A trim panel closes a recess in the top of a floor robot and is the face the user sees and presses keys through. Measure from the centre of the recess's rear arc, forward positive.

1. The recess is 1.6 mm deep with two round ends of radius 42.15 mm, their centres 61 mm apart.
2. Two keys, 11 mm across, rise through it 82 mm forward and 14 mm either side of the centre line.
3. A lamp shines up between the keys, and an infrared receiver looks up from 93.5 mm forward. Both must work through the panel.
4. The recess floor has a pocket 4.6 mm across and 0.8 mm deep, 35 mm forward, for any stub on the underside.
5. It lies flush, is bonded down, and gets wiped with a damp cloth.

Light and infrared both have to pass, so I choose polycarbonate in a dark tint that transmits them, and mould it. No window has to be cut for the lamp or the receiver.

The plate is 1.6 mm thick to lie flush and 84 mm wide, which leaves 0.15 mm a side in the recess. The key holes are 11.6 mm across, 0.3 mm clear all round, so the keys do not rub.

A gate on the top or the edge would show. I gate the underside, 35 mm forward, where the pocket takes the stub and the panel still beds flat. Two shallow rounded rings, 42 and 62 mm across, and a 0.3 mm dished centre are sunk into the rear half.

The part in build123d (millimetres):

```python
"""Top panel. Forward is -y, the rear arc's centre is at (0, -15), and the underside is on z = 0."""

from math import acos, atan2, cos, hypot, pi, sin, tan
from build123d import *

SIDES = (-1, 1)  # L, R
DRAFT = 0.6
THIN_COVE = 0.8
PANEL, PANEL_W, PANEL_T, PANEL_RING = ((0, -15), (0, -76)), 84, 1.6, (42, 62)
KEYS = [(s * 14, -97) for s in SIDES]
KEY_D = 11


def outline(*corners):
    """A face through (x, y) corners; a third number rounds that corner."""
    ends, edges = [], []
    for before, (x, y, *r), after in zip(corners[-1:] + corners[:-1], corners, corners[1:] + corners[:1]):
        p = Vector(x, y)
        if not r or not r[0]:
            ends.append((p, p))
            continue
        u, v = ((Vector(*q[:2]) - p).normalized() for q in (before, after))
        half = acos(u.dot(v)) / 2
        ends.append((p + u * (r[0] / tan(half)), p + v * (r[0] / tan(half))))
        edges.append(Edge.make_three_point_arc(ends[-1][0], p + (u + v).normalized() * (r[0] / sin(half) - r[0]), ends[-1][1]))
    edges += [Edge.make_line(a[1], b[0]) for a, b in zip(ends, ends[1:] + ends[:1]) if (a[1] - b[0]).length > 1e-6]
    return facing_up(Face(Wire(edges)))


def facing_up(face):
    return face if face.normal_at().Z > 0 else -face


def disc(d, at=(0, 0)):
    return Face(Wire.make_circle(d / 2, Plane(origin=(*at, 0))))


def hull(*circles):
    """The taut outline round (x, y, r) circles, listed anticlockwise."""
    pairs = list(zip(circles, circles[1:] + circles[:1]))
    out = [atan2(b[1] - a[1], b[0] - a[0]) - acos((a[2] - b[2]) / hypot(b[0] - a[0], b[1] - a[1])) for a, b in pairs]
    on = lambda c, t: (c[0] + c[2] * cos(t), c[1] + c[2] * sin(t))
    edges = []
    for k, (a, b) in enumerate(pairs):
        middle = out[k - 1] + (out[k] - out[k - 1]) % (2 * pi) / 2
        edges += [Edge.make_three_point_arc(on(a, out[k - 1]), on(a, middle), on(a, out[k])), Edge.make_line(on(a, out[k]), on(b, out[k]))]
    return facing_up(Face(Wire(edges)))


def slot(a, b, w):
    return hull((*a, w / 2), (*b, w / 2))


def one(shape):
    return facing_up(max(shape.faces(), key=lambda f: f.area))


def prism(face, z0, z1, draft=DRAFT, on=Plane.XY):
    """The face extruded from z0 to z1 of a plane, narrowing toward z1 by the draft."""
    solid = Solid.extrude(Pos(0, 0, z0) * one(face), (0, 0, z1 - z0))
    if draft:
        walls = [f for f in solid.faces() if abs(f.normal_at().Z) < 0.5]
        solid = solid.draft(walls, Plane(origin=(0, 0, z0), z_dir=(0, 0, z1 - z0)), draft)
    return solid.moved(on.location)


def turned(face, at=(0, 0)):
    """An (r, z) section revolved about an upright axis, with its seam toward the rear."""
    return Pos(*at) * Rot(0, 0, 90) * Solid.revolve(Plane.XZ * face, 360, Axis.Z)


def listed(faces):
    return faces if isinstance(faces, list) else [faces]


def rise(faces, z0, z1, draft=DRAFT, on=Plane.XY):
    add([prism(f, z0, z1, draft, on) for f in listed(faces)])


def sink(faces, z0, z1, draft=DRAFT, on=Plane.XY):
    cut([prism(f, z0, z1, draft, on) for f in listed(faces)])


def cut(solids):
    add(solids, mode=Mode.SUBTRACT)


def discs(d, places):
    return [disc(d, p) for p in places]


with BuildPart() as panel:
    rise(slot(*PANEL, PANEL_W), 0, PANEL_T, 0)
    inner, outer = (d / 2 for d in PANEL_RING)
    cut([turned(outline((r - 1.6, PANEL_T + 0.1), (r, PANEL_T - 0.5, THIN_COVE), (r + 1.6, PANEL_T + 0.1)), PANEL[0]) for r in (inner, outer)])
    sink(disc(2 * inner - 8, PANEL[0]), PANEL_T, PANEL_T - 0.3, 60)
    sink(discs(KEY_D + 0.6, KEYS), PANEL_T, 0, 0)

result = panel.part
```
